The bottom half of a palm-sized toy quadcopter's body stands on the floor and carries everything else; we need 200,000 a year. From the floor at the craft's centre, four 6x12 mm motors stand at x, y ±18, bases at 2.6, with 0.5 mm leads climbing on their centre side, and each takes a guard from below at 5.6 to 7.0, whose cross-shaped bore is 2.2 wide and reaches 4.12 from the axis, 4.62 towards the centre; the board's underside lies at 11, with 1.1 mm dowel holes at ±(5.7, 10.3), and under it hang a 17x15x7 cell that swells, base at 3.5, centred at y 1.8, on a 0.5 mm foam pad that reaches to the socket; a socket 4.25 wide, 3.4 high, from y -11.3 to -7.1, with solder ears 7.65 wide over all, 1.8 high, from y -10.9 to -8.1; and at each motor a small light 3.75 outward of the axis and the leads' solder joints 6.4 inward. The upper shell meets it at 11, has 2.7 mm wide catches 5.0 outward of each motor axis, tops at 12.8, and takes 1.2x5 screws 16.5 out diagonally; loads are 30 N on top and 15 N into the socket.

Thin walls and springy latches point to ABS, injection moulded in a two-plate mould. Walls are 1.1 mm. The cell's box has its inner floor at 2.7, so the pouch keeps 0.8 mm to swell.

Each foot is four prongs, 2.1 mm wide, joined by a cross on the floor; 30 N on top puts 7.5 N on each. Ledges at 2.6 carry the motor, and the inner prong stands back to leave the leads a 0.7 mm channel. A 0.15 mm barb on that prong and a shoulder at 7.0 trap the guard. The barb's back is shaped through a slot in the arm's floor, which saves a slide.

A loop outside each motor springs over the upper shell's catch, with 0.2 mm to spare above it. Pads carry the board at 11 and seat the screw heads at 9.5. Two 1 mm dowels locate it. Behind the socket a 0.9 mm wall, 0.1 mm clear, backs it up once the plug's push makes its solder joints give.

CAD program (build123d, mm):

```python
"""Lower shell."""

import math
from build123d import *

PITCH = 36
ARM = PITCH / math.sqrt(2)
ARM_ANGLES = (45, 135, 225, 315)
WALL = 0.9  # the least wall in ABS
DRAFT = 1
SEAM = 11
WAIST = 11.9
FLANK_R = 21.2
FLANK_AT = WAIST + FLANK_R
POD_R = 4.4
ARM_BLEND = 0.4
BADGE_R = 8.3
CAP_R = 3.5
EDGE = 0.2
LEAD_IN = 0.3
CATCH_TOP, CATCH_PLAY = 12.8, 0.2  # the loop's bar has room over the catch, so that it springs in on a thick board too
GATE_W = 2  # the upper shell's gate, on its rim opposite the socket
TRAY_WALL = 1.1
BELLY, BELLY_BLEND, TUB_DRAFT = 8.1, 0.6, 4
BOX_SIDE, BOX_R, BOX_BLEND = 20.4, 1.9, 0.5
BOX_BOTTOM, BOX_AT = 1.6, (0, 0.6)
RING_BOTTOM, RING_BOTTOM_R = 7.7, 4.25
PRONG_W, PRONG_R, PRONG_TOP, PRONG_BLEND, TOE_BLEND, PRONG_DRAFT = 2.1, 4.15, 8.3, 0.5, 0.3, 0.6
CROSS_T = 1.1
LEDGE_R = 2.3
BORE_PLAY = 0.06
CHANNEL_W, CHANNEL_R, INNER_PRONG_R = 2.3, 3.7, 4.65  # the motor leads climb between can and inner prong
BARB, BARB_W, BARB_RAMP, BARB_SLOT = 0.15, 1.4, 1, 1  # the guard's collar clicks over a barb on the inner prong
STOP_W, STOP_OUT = 3.6, 0.5  # and stops under a shoulder there
LOOP_W, LOOP_IN, LOOP_OUT, LOOP_TOP, LOOP_ROOT, LOOP_CORNER = 5.4, 4.65, 5.65, 14, 8.7, 0.7
LOOP_FOOT_R, LOOP_KNEE, RELIEF_SPAN = 4.7, 8.5, 84
WINDOW_W, WINDOW_TOP = 3.1, CATCH_TOP + CATCH_PLAY
NICHE_WALL = 0.9
DOWELS = ((5.7, 10.3), (-5.7, -10.3))
DOWEL_D = 1
PORT_PLAY, VENT_W, VENT_BOTTOM = 0.1, 2.5, 4.4
GATE_NOTCH_W, GATE_NOTCH_DEEP = GATE_W + 1, 0.6  # room for the vestige of the upper shell's gate
SCREW_AT = 16.5
SCREW_SEAT = 9.5
CLEAR_D, POCKET_D, PAD_D = 1.4, 2.7, 5.2
JOINT_ROOM_W, JOINT_ROOM_DEEP = 1.4, 1  # room under the board for the ends of the motor leads and their solder
BOARD_T = 0.8
BOARD_TOP = SEAM + BOARD_T
LEAD_HOLE_AT = 6.4
MOTOR_D = 6
MOTOR_Z = 2.6
COLLAR_Z = 5.6
COLLAR_H = 1.4
COLLAR_TOP = COLLAR_Z + COLLAR_H
SOCKET_SIZE = (4.25, 4.2, 3.4)
SOCKET_FACE = -11.3
EAR_SIZE = (7.65, 2.8, 1.8)
EAR_BACK = 0.4
FOAM_SIZE = (17, 15, 0.5)
PODS = [Rot(0, 0, angle) * Pos(ARM, 0, 0) for angle in ARM_ANGLES]  # +x of each points outward
SCREWS = [Rot(0, 0, angle) * Pos(SCREW_AT, 0, 0) for angle in ARM_ANGLES]


def lean(height, angle=DRAFT):
    return height * math.tan(math.radians(angle))


def turned(points, blends=()):
    """A body of revolution about z through (r, z) corners; blends are (corner, radius)."""
    with BuildPart() as body:
        with BuildSketch(Plane.XZ) as section:
            with BuildLine():
                Polyline(*points, close=True)
            make_face()
            for corner, radius in blends:
                fillet(section.vertices().sort_by_distance(points[corner])[0], radius)
        revolve(axis=Axis.Z)
    return body.part


def tongue(rows, x0, x1, corner=0):
    """A prism along x, symmetric about y = 0, through (z, width) rows; corner rounds the last row's corners."""
    with BuildPart() as body:
        with BuildSketch(Plane.YZ.offset(x0)) as section:
            with BuildLine():
                Polyline(*[(w / 2, z) for z, w in rows], *[(-w / 2, z) for z, w in rows[::-1]], close=True)
            make_face()
            if corner:
                fillet(section.vertices().filter_by(lambda v: abs(v.Y - rows[-1][0]) < 1e-6), corner)
        extrude(amount=x1 - x0)
    return body.part


def between_flanks(blank, flank):
    with BuildPart() as body:
        add(blank)
        with PolarLocations(FLANK_AT, 4, rotate=True):
            add(flank, mode=Mode.SUBTRACT)
    return body.part


def arm_roots(body, at_height):
    """The edges along which the arms meet the pods."""
    def on_pod(point):
        return min((point - pod.position - Vector(0, 0, point.Z)).length for pod in PODS) < POD_R + 0.01

    return [e for e in body.edges().filter_by(GeomType.BSPLINE) if on_pod(e @ 0.5) and at_height((e @ 0.5).Z)]


def tub(inset=0):
    """The lower shell's X-shaped tray and the cell box under it, or with an inset the room in them."""
    floor, bottom = BELLY + inset, BOX_BOTTOM + inset
    rim_r = FLANK_R + inset
    flank = turned([(0, floor - 1), (rim_r + lean(SEAM - floor + 1, TUB_DRAFT), floor - 1), (rim_r, SEAM), (0, SEAM)])
    with BuildPart() as tray:
        add(between_flanks(turned([(0, floor), (ARM - 1, floor), (ARM - 1, SEAM), (0, SEAM)]), flank))
        if not inset:
            fillet(tray.edges().group_by(Axis.Z)[0].filter_by(lambda e: e.length > ARM), BELLY_BLEND)
    with BuildPart() as box:
        with BuildSketch(Plane.XY.offset(floor + BELLY_BLEND)), Locations(BOX_AT):
            RectangleRounded(BOX_SIDE - 2 * inset, BOX_SIDE - 2 * inset, BOX_R - inset)
        extrude(amount=bottom - floor - BELLY_BLEND, taper=DRAFT)
        fillet(box.edges().group_by(Axis.Z)[0], BOX_BLEND)
    return tray.part + box.part


def motor_bore():
    """The room for a motor in a foot, down to the cross. Three prongs keep a ledge; the inner one stands back for the leads. Both mouths have a lead-in."""
    r, taper, floor = MOTOR_D / 2 + BORE_PLAY, lean(SEAM - MOTOR_Z, PRONG_DRAFT), BELLY + TRAY_WALL
    with BuildPart() as bore:
        add(turned([(0, CROSS_T), (LEDGE_R, CROSS_T), (LEDGE_R + lean(MOTOR_Z - CROSS_T), MOTOR_Z), (r, MOTOR_Z),
                    (r + taper, SEAM - 2 * LEAD_IN), (r + taper + LEAD_IN, SEAM), (0, SEAM)]))
        channel = turned([(0, CROSS_T), (CHANNEL_R, CROSS_T), (CHANNEL_R + taper, floor - 2 * LEAD_IN), (CHANNEL_R + taper + LEAD_IN, floor), (POD_R, SEAM), (0, SEAM)])
        add(channel & tongue([(CROSS_T, CHANNEL_W), (SEAM, CHANNEL_W + 2 * taper)], -POD_R, 0))
    return bore.part


def barb_slot():
    """A slot in the arm's floor over the barb, so that the barb's back lies in the line of draw."""
    crest, out = COLLAR_Z - BARB, INNER_PRONG_R + BARB_SLOT
    with BuildPart() as slot:
        with BuildSketch(Plane.XZ):
            with BuildLine():
                Polyline((-INNER_PRONG_R, SEAM), (-INNER_PRONG_R, COLLAR_Z), (-INNER_PRONG_R - BARB, crest), (-out, crest), (-out - lean(SEAM - crest, 3), SEAM), close=True)
            make_face()
        extrude(amount=PRONG_W, both=True)
        add(tongue([(crest, BARB_W), (SEAM, BARB_W + 2 * lean(SEAM - crest, 3))], -2 * out, 0), mode=Mode.INTERSECT)
    return slot.part


def loop_relief():
    """The ring is left open behind a latch loop, so that the loop can spring and the light has room. The loop's root is rounded."""
    with BuildPart() as relief:
        with BuildSketch(Plane.XZ.rotated((0, 0, -RELIEF_SPAN / 2))) as section:
            with BuildLine():
                Polyline((LEDGE_R, LOOP_ROOT), (LOOP_IN, LOOP_ROOT), (LOOP_IN + lean(LOOP_TOP - LOOP_ROOT, PRONG_DRAFT), LOOP_TOP), (LEDGE_R, LOOP_TOP), close=True)
            make_face()
            fillet(section.vertices().sort_by_distance((LOOP_IN, LOOP_ROOT))[0], WALL / 2)
        revolve(axis=Axis.Z, revolution_arc=RELIEF_SPAN)
    return relief.part


def loop_window():
    return tongue([(0, WINDOW_W + 2 * lean(WINDOW_TOP)), (WINDOW_TOP, WINDOW_W)], LEDGE_R + EDGE, LOOP_OUT + 1)


def prong_pairs(inner, outer, width):
    """In plan: the bar along the arm that ends in the inner and the outer prong, and the one across it."""
    with BuildSketch() as along, Locations(((outer - inner) / 2, 0)):
        RectangleRounded(inner + outer, width, PRONG_BLEND)
    with BuildSketch() as across:
        RectangleRounded(width, 2 * outer, PRONG_BLEND)
    return along.sketch, across.sketch


def foot():
    """What hangs on a pod's ring: four round-edged prongs joined by a cross, the guard's barb and stop, and the latch loop that frames the light."""
    swell = lean(PRONG_TOP - COLLAR_Z, PRONG_DRAFT)
    with BuildPart() as body:
        for bar in prong_pairs(INNER_PRONG_R + 2 * swell, PRONG_R + swell, PRONG_W):
            with BuildPart() as pair:
                with BuildSketch(Plane.XY.offset(PRONG_TOP)):
                    add(bar)
                extrude(amount=-PRONG_TOP, taper=PRONG_DRAFT)
                fillet(pair.edges().group_by(Axis.Z)[0], TOE_BLEND)
        crest = COLLAR_Z - BARB
        with BuildSketch(Plane.XZ):
            with BuildLine():
                Polyline((BARB - INNER_PRONG_R, crest - 2 * BARB_RAMP), (-INNER_PRONG_R - BARB, crest), (-INNER_PRONG_R, COLLAR_Z), (BARB - INNER_PRONG_R, COLLAR_Z), close=True)
            make_face()
        extrude(amount=BARB_W / 2 - EDGE, both=True)
        add(tongue([(COLLAR_TOP, STOP_W), (PRONG_TOP, STOP_W + 2 * lean(PRONG_TOP - COLLAR_TOP))], -INNER_PRONG_R - STOP_OUT, -CAP_R))
        top_r, top_in = LOOP_OUT - lean(LOOP_TOP - SEAM, PRONG_DRAFT), LOOP_IN + lean(LOOP_TOP - LOOP_ROOT, PRONG_DRAFT)
        with BuildPart():
            add(turned([(PRONG_R - LEAD_IN, COLLAR_TOP), (LOOP_FOOT_R, COLLAR_TOP), (LOOP_OUT - lean(SEAM - LOOP_KNEE), LOOP_KNEE), (LOOP_OUT, SEAM), (top_r, LOOP_TOP),
                        (top_in + LEAD_IN, LOOP_TOP), (top_in - LEAD_IN, LOOP_TOP - 3 * LEAD_IN), (PRONG_R - LEAD_IN, LOOP_ROOT)], [(2, 2)]))
            add(tongue([(COLLAR_TOP, LOOP_W - 2 * lean(SEAM - COLLAR_TOP)), (SEAM, LOOP_W), (LOOP_TOP, LOOP_W - 2 * lean(LOOP_TOP - SEAM))], 0, LOOP_OUT + 1, LOOP_CORNER), mode=Mode.INTERSECT)
            add(loop_window(), mode=Mode.SUBTRACT)
    return body.part


def socket_port():
    """The notch for the charging socket, under it the narrower one for the plug's key, and behind the wall the pockets for its ears."""
    width, bottom = SOCKET_SIZE[0] + 2 * PORT_PLAY, SEAM - SOCKET_SIZE[2] - PORT_PLAY
    rows = [(VENT_BOTTOM, VENT_W), (bottom, VENT_W + 2 * lean(bottom - VENT_BOTTOM, 3)), (bottom, width), (SEAM, width + 2 * lean(SEAM - bottom, 3))]
    with BuildPart() as port:
        add(tongue(rows, BADGE_R, WAIST + 1), rotation=(0, 0, -90))
        with BuildSketch(Plane.XY.offset(SEAM - EAR_SIZE[2] - PORT_PLAY)), Locations((0, SOCKET_FACE + EAR_BACK + EAR_SIZE[1] / 2)):
            Rectangle(EAR_SIZE[0] + 2 * PORT_PLAY, EAR_SIZE[1] + 2 * PORT_PLAY)
        extrude(amount=EAR_SIZE[2] + PORT_PLAY, taper=-DRAFT)
    return port.part


def gate_notch():
    """A notch in the rim under the upper shell's gate, so that the seam shuts over its vestige"""
    rows = [(SEAM, GATE_NOTCH_W + 2 * lean(GATE_NOTCH_DEEP, 3)), (SEAM - GATE_NOTCH_DEEP, GATE_NOTCH_W)]
    return tongue(rows, WAIST - 2 * TRAY_WALL, WAIST + 1, EDGE).rotate(Axis.Z, 90)


def socket_niche():
    """A U-shaped wall in the cell box that backs the socket and keeps the cell off it; it ends under the cell's pad"""
    back, width, top = SOCKET_FACE + SOCKET_SIZE[1] + PORT_PLAY, SOCKET_SIZE[0] + 6 * PORT_PLAY, SEAM - FOAM_SIZE[2] - PORT_PLAY
    with BuildPart() as niche:
        for grow, taper, mode in ((NICHE_WALL, -PRONG_DRAFT, Mode.ADD), (0, PRONG_DRAFT, Mode.SUBTRACT)):
            with BuildSketch(Plane.XY.offset(top)):
                with Locations((0, back + grow)):
                    RectangleRounded(width + 2 * grow, SOCKET_SIZE[1] + 2 * grow, EDGE + grow, align=(Align.CENTER, Align.MAX))
            extrude(amount=BOX_BOTTOM - top, taper=taper, mode=mode)
    return niche.part


def dowel():
    r = DOWEL_D / 2
    return turned([(0, BELLY + EDGE), (r + lean(SEAM - BELLY), BELLY + EDGE), (r, SEAM), (r, BOARD_TOP - LEAD_IN), (r - EDGE, BOARD_TOP), (0, BOARD_TOP)])


def screw_pad():
    """A pad that carries the board over a screw's head, stepped back under the joints of the motor leads"""
    room = tongue([(SEAM, JOINT_ROOM_W + 2 * lean(JOINT_ROOM_DEEP)), (SEAM - JOINT_ROOM_DEEP, JOINT_ROOM_W)], -PAD_D / 2, PAD_D / 2, WALL / 2)
    with BuildPart() as pad:
        add(turned([(0, BELLY), (PAD_D / 2 + lean(SEAM - BELLY), BELLY), (PAD_D / 2, SEAM), (0, SEAM)]))
        with Locations((ARM - LEAD_HOLE_AT - SCREW_AT, 0)):
            add(room, rotation=(0, 0, 90), mode=Mode.SUBTRACT)
    return pad.part


def lower_skin():
    """Tray, cell box, four feet and the dowels as one solid, with the pockets for the screw heads."""
    with BuildPart() as skin:
        add(tub())
        with Locations(*PODS):
            add(turned([(0, RING_BOTTOM), (RING_BOTTOM_R, RING_BOTTOM), (POD_R, SEAM), (0, SEAM)]))
        fillet(arm_roots(skin.part, lambda z: z > BELLY), ARM_BLEND)
        with Locations(*PODS):
            add(foot())
        with Locations(*DOWELS):
            add(dowel())
        with Locations(*SCREWS):
            add(turned([(0, BELLY), (POCKET_D / 2 + lean(SCREW_SEAT - BELLY), BELLY), (POCKET_D / 2, SCREW_SEAT), (CLEAR_D / 2, SCREW_SEAT), (CLEAR_D / 2, SEAM), (0, SEAM)]), mode=Mode.SUBTRACT)
    return skin.part


def lower_hollow():
    """All that is taken out of the lower shell from above"""
    with BuildPart() as hollow:
        add(tub(TRAY_WALL))
        with Locations(*SCREWS):
            add(screw_pad(), mode=Mode.SUBTRACT)
        add(socket_niche(), mode=Mode.SUBTRACT)
        with Locations(*DOWELS):
            add(dowel(), mode=Mode.SUBTRACT)
        with Locations(*PODS):
            add(motor_bore())
            add(barb_slot())
            add(loop_relief())
        add(socket_port())
        add(gate_notch())
    return hollow.part


with BuildPart() as shell:
    add(lower_skin())
    add(lower_hollow(), mode=Mode.SUBTRACT)

result = shell.part
```
